Rear case half of a two-pole 1000 V DC breaker on an earthed panel. Datum (mm): x from centre line, u from lower end, h from panel. Poles: x ±17.5.
- Panel screws M4: x 0, u 19.5/160.5.
- Front cover: h 70, 76×180; 3.5 mm screws at x ±34, u 27/153 and x 0, u 11/169.
- Terminal strips 21×3, tops h 31: M8 nuts 13×6.8, u 9.5/170.5, 12 Nm; M3 screws u 17.5/162.5, ±7.3 off pole. Lug palms: 22 wide.
- Right-hand mechanism, live: foot h 13; M3 screws u 87.3/96.7, ±5 off pole.
- Crossbar: Ø12, u 74, h 30. Trip bar: Ø5, u 41, h 70; return spring x −30.3, u 51.
- Arc chutes: 28 wide, 29.4 over the staked tabs, u 110.7–146.3; 5 mm arms enter from below.
- Baffles, 2 thick: u 24.5/147.6.
- Insulating sheet behind: 0.8.
- 8 kV needs 8 mm air.
- 50,000 yearly.

The base stands between live copper, arcs and an earthed panel, so it is moulded in BMC, a thermoset that insulates and doesn't melt.

- *Rooms:* 31.4 mm wide at the joint, for the chutes, which are 29.4 mm over their staked tabs. They leave 3.6 mm between the poles and 4.8 mm outside.
- *Bays:* 23.3 mm wide at the joint. With 0.5 degrees of draft they are still 22.6 mm at the pads, for 22 mm palms.
- *Nut pockets:* 12 Nm on six corners at 7.5 mm radius is about 270 N each, still to be tested.
- *Panel screws:* they seat at h 52, above the terminals. Beside the copper only a 4.5 mm hole passes, with 3.8 mm of wall on each side; the 8.4 mm head well would leave 2 mm there.
- *Back:* the mechanism's screw heads end 6.2 mm from the panel, short of 8 mm, so a 0.8 mm recess takes the insulating sheet.
- *Arc barrier:* a slotted wall screens the mechanism.

The part in build123d (millimetres):

```python
"""Base."""

from build123d import *

DRAFT, PLAY = 0.5, 0.2
WIDTH = 76
LENGTH = 180
SEAM = 70
FLOOR = 4
BACK_T = 0.8
POLE = 17.5
POLES = (-POLE, POLE)
ROOM_W, ROOM_END, BAY_W, BAY_END = 31.4, 33, 23.3, 22.6  # the bays are 22.6 wide at the pads
GROOVE = [(-1.7, -1), (1.7, -1), (2.4, 4.2), (-2.4, 4.2)]  # dovetail for pole barriers
GROOVES_X = (-38.3, 0, 38.3)
EDGE_SCREWS = [(x, u) for x in (-34, 34) for u in (27, LENGTH - 27)]
CASE_SCREWS = EDGE_SCREWS + [(0, 11), (0, LENGTH - 11)]
MOUNTS = [(0, 19.5), (0, LENGTH - 19.5)]  # for two ISO 7045 M4 panel screws, ISO 273 clearance
MOUNT_SEAT, MOUNT_WELL = 52, 8.4
LIP_H, CHUTE_LIP_H = 4, 9.5
LIPS = [(-35, -33.2, 51, 146, LIP_H), (33.2, 35, 51, 146, LIP_H),
        (-30.85, -29.15, 26, ROOM_END, LIP_H), (29.15, 30.85, 26, ROOM_END, LIP_H),  # between the live armatures and the edge screws
        (-1.8, -0.1, 51, 66, LIP_H), (-1.8, -0.1, 82, 93, LIP_H), (-1.8, -0.1, 92.5, 154, CHUTE_LIP_H)]
GATE_U, GATE_W, GATE_H, GATE_T = 24.5, 26, 26, 2  # end plates and their grooves
VENT_U, VENT_W, VENT_H = 147.6, 28.6, 7.5  # vent plates and their rebates
FLANGE_H = 94.5
WELL_H = 83.5
PAD_H = 31
COPPER = 3
BOLT_U, FIX_U, FIX_X, FIX_SEAT = 9.5, 17.5, 7.3, 18.8
BOLTS = [(x, u) for u in (BOLT_U, LENGTH - BOLT_U) for x in POLES]
PAD_SCREWS = [(x + s, u) for u in (FIX_U, LENGTH - FIX_U) for x in POLES for s in (-FIX_X, FIX_X)]
ANVIL_H = 19
BARRIER_U = 109
BARRIER_T = 2
ARM_SLOT = 8
SHAFT = Vector(74, 30)
BAR = Vector(41, SEAM)
JOURNAL = 12
BAR_D = 5
FOOT_H, FOOT_U, FOOT_SEAT = 13, (82.5, 101.5), 8.6
FOOT_SCREWS = [(x, u) for u in (87.3, 96.7) for x in (-5, 5)]
POST, PADDLE_T, RETURN_L = (-30.3, 51), 2.4, FLANGE_H - WELL_H


def outline(*corners):
    """A polygon of (x, y) or, for a rounded corner, (x, y, radius)."""
    with BuildSketch() as s:
        Polygon(*[c[:2] for c in corners], align=None)
        for x, y, r in (c for c in corners if len(c) == 3):
            fillet(s.vertices().sort_by_distance((x, y, 0))[0], r)
    return s.sketch


def pane(w, l, *places, r=0):
    with BuildSketch() as s:
        with Locations(*places or [(0, 0)]):
            RectangleRounded(w, l, r) if r else Rectangle(w, l)
    return s.sketch


def rect(x0, x1, y0, y1, r=0):
    return pane(x1 - x0, y1 - y0, ((x0 + x1) / 2, (y0 + y1) / 2), r=r)


def disc(d, *places):
    with BuildSketch() as s:
        with Locations(*places or [(0, 0)]):
            Circle(d / 2)
    return s.sketch


def hexagon(flats, *places):
    with BuildSketch() as s:
        with Locations(*places or [(0, 0)]):
            RegularPolygon(flats / 2, 6, major_radius=False)
    return s.sketch


def pad(sketch, start, end, taper=0, plane=Plane.XY, mode=Mode.ADD):
    """Extrudes a sketch between two levels; a positive taper narrows it on the way."""
    way, level = plane.z_dir * (end - start), plane.offset(start)
    prisms = extrude(level * sketch, way.length, dir=way.normalized(), mode=Mode.PRIVATE).solids()
    if taper:
        prisms = [s.draft(s.faces().filter_by(plane, reverse=True), Plane(level.origin, z_dir=way), taper) for s in prisms]
    add(prisms, mode=mode)


def cut(sketch, start=-99, end=99, taper=0, plane=Plane.XY):
    pad(sketch, start, end, taper, plane, Mode.SUBTRACT)


def at_ends(u, xs=POLES):
    return [(x, v) for v in (u, LENGTH - u) for x in xs]


def at_poles(u, sides=(0,)):
    return [(x + s, u) for x in POLES for s in sides]


def barrier_grooves(end):
    for x in GROOVES_X:
        cut(outline(*[(x + a, b) for a, b in GROOVE]), SEAM, end, -DRAFT)
        cut(outline(*[(x - a, LENGTH - b) for a, b in GROOVE]), SEAM, end, -DRAFT)


def seat(centre, d, reach):
    cut(disc(d + 2 * PLAY, centre), -reach, reach, plane=Plane.YZ)


def lanes(width, end, r=0):
    """A strip along each pole that stops short of both ends of the case by end; a negative end runs it out through them."""
    return pane(width, LENGTH - 2 * end, *[(x, LENGTH / 2) for x in POLES], r=r)


def back_outline(grow):
    return pane(70 + 2 * grow, LENGTH - 4.6 + 2 * grow, (0, LENGTH / 2), r=8) - pane(9 - 2 * grow, 49 - 2 * grow, *at_ends(0, [0]), r=3)


with BuildPart() as p:
    pad(pane(WIDTH, LENGTH, (0, LENGTH / 2)), SEAM, 0, DRAFT)
    barrier_grooves(0)
    # pole rooms, terminal bays and nut pockets
    cut(lanes(ROOM_W, ROOM_END, 0.8), SEAM, FLOOR, DRAFT)
    cut(lanes(BAY_W, BAY_END), SEAM, FLOOR, DRAFT)
    cut(lanes(BAY_W, -1), SEAM, PAD_H - COPPER, DRAFT)
    cut(pane(GATE_W, GATE_T + 1, *at_poles(GATE_U)), SEAM, GATE_H, DRAFT)
    cut(pane(VENT_W, GATE_T + 3.3, *at_poles(VENT_U - 1)), SEAM, VENT_H, DRAFT)
    cut(hexagon(13.4, *BOLTS), PAD_H - COPPER, PAD_H - COPPER - 7, DRAFT)
    # arc barrier with a slot for each arm, chute guides, frame foot, crossbar saddles, spring post and joint lips
    pad(pane(68, BARRIER_T, (0, BARRIER_U)), SEAM, FLOOR, -DRAFT)
    cut(pane(ARM_SLOT, 3 * BARRIER_T, *at_poles(BARRIER_U)), ANVIL_H + 3, SEAM, -DRAFT)
    pad(pane(1.8, 24, *at_poles(129, (-15.2, 15.2))), ANVIL_H + 2, FLOOR, -DRAFT)
    pad(rect(POLE - 11.5, POLE + 11.5, FOOT_U[0] - 1, FOOT_U[1] + 1.5, 2), FOOT_H, FLOOR, -1)
    for x0, x1 in ((-34, -28), (31, 34)):
        pad(rect(x0, x1, SHAFT.X - 9, SHAFT.X + 9), SHAFT.Y, FLOOR, -DRAFT)
    post_h = SEAM - PADDLE_T / 2 - RETURN_L
    pad(rect(-35, POST[0] + 2.1, POST[1] - 3, POST[1] + 3, 1), post_h, FLOOR, -DRAFT)
    pad(disc(4, POST), post_h, post_h + 4.5, 2)
    for *lip, high in LIPS:
        pad(rect(*lip), SEAM, SEAM + high, 1)
    cut(pane(8, JOURNAL + 1.2, (0, SHAFT.X)), SEAM, SHAFT.Y, DRAFT)
    seat(SHAFT, JOURNAL - PLAY, 32.9)
    seat(BAR, BAR_D, 35.7)
    # screw holes
    cut(disc(3, *CASE_SCREWS), SEAM, SEAM - 12, DRAFT)
    cut(disc(MOUNT_WELL, *MOUNTS), MOUNT_SEAT, SEAM, -DRAFT)
    cut(disc(4.5, *MOUNTS), MOUNT_SEAT, 0, -DRAFT)
    # back: recess for the rear plate, pockets under the terminals
    cut(back_outline(PLAY), 0, BACK_T)
    cut(pane(21.4, 17, *at_ends(12.3), r=1.5), FIX_SEAT, 0, -DRAFT)
    cut(disc(9, *BOLTS), FIX_SEAT, PAD_H)
    cut(disc(3.5, *PAD_SCREWS), FIX_SEAT, PAD_H - COPPER, DRAFT)
    feet = [(POLE + x, u) for x, u in FOOT_SCREWS]
    cut(disc(6.3, *feet), 0, FOOT_SEAT, 1)
    cut(disc(3.5, *feet), FOOT_SEAT, FOOT_H, DRAFT)

result = p.part
```
